Two crossed plier jaws need a permanent hinge pin. Measure from the plane where the jaws meet.

- The lower jaw turns on the pin through 40 degrees. It has a 6.5 mm bore, with an 8 mm, 90 degree countersink in its outer face, 3.1 mm below the datum.
- The upper jaw is fixed to the pin. It has a 5 mm bore and the same size of countersink in its outer face, 3.1 mm above the datum.
- Each jaw's inner face stands 0.02 mm off the datum.

Folded, the jaws slide between blades with 0.3 mm to spare on each side, so nothing may stand proud. The worst load is a hard wire close to the hinge: about 2,560 N across the pin. The joint must stay free after assembly, in sweat and rain. Yearly need: 200,000.

One jaw must turn and the other must not, so the pin has two diameters. The 6.42 mm shank runs in the 6.5 mm bore with 0.08 mm of play. It ends in a shoulder 0.02 mm above the meeting plane, where the upper jaw seats.

The tail is 5 mm and is spun out to fill the upper countersink, then dressed flush. The shoulder takes the staking force, so the running jaw isn't pinched as the tail is spread. That holds only until the shoulder yields: its ring is 12.7 mm², which bears about 6.4 kN if the cold-worked 304 yields at 500 MPa. Beyond that the shoulder sinks, and the shank can swell into its 0.08 mm of play. The spinning force must therefore be set on trial joints, and kept where the jaw still swings freely. The countersunk head lies flush in the lower jaw.

The weakest section is the tail: 2,560 N / 19.6 mm² = 131 MPa in shear. Annealed 304 would be at its limit there, so the rivet relies on the strength that cold drawing and heading give the wire. Stainless 304 suits the job because it resists sweat and still spreads without cracking. Cold heading forms head and shoulder without cutting.

The model, in CadQuery:

```python
"""Jaw rivet. As set: the spread tail fills the upper jaw's hole and countersink."""

import cadquery as cq

JAW_T = 6.2
JAW_PLAY = 0.02
RIVET_HEAD = 8
RIVET_BORE, RIVET_D, TAIL_D = 6.5, 6.42, 5  # the rivet runs in one jaw, and its tail is staked in the other


def rivet_shank():
    """From the head's face to the shoulder, which keeps the staked jaw off the running one."""
    return [(0, -JAW_T / 2), ((RIVET_HEAD - RIVET_BORE + RIVET_D) / 2, -JAW_T / 2), (RIVET_D / 2, (RIVET_HEAD - RIVET_BORE - JAW_T) / 2), (RIVET_D / 2, JAW_PLAY)]


half, sink = JAW_T / 2, (RIVET_HEAD - TAIL_D) / 2
rivet = (
    cq.Workplane("XZ")
    .polyline([*rivet_shank(), (TAIL_D / 2, JAW_PLAY), (TAIL_D / 2, half - sink), (RIVET_HEAD / 2, half), (0, half)])
    .close()
    .revolve(360, (0, 0, 0), (0, 1, 0))
)

result = rivet
```
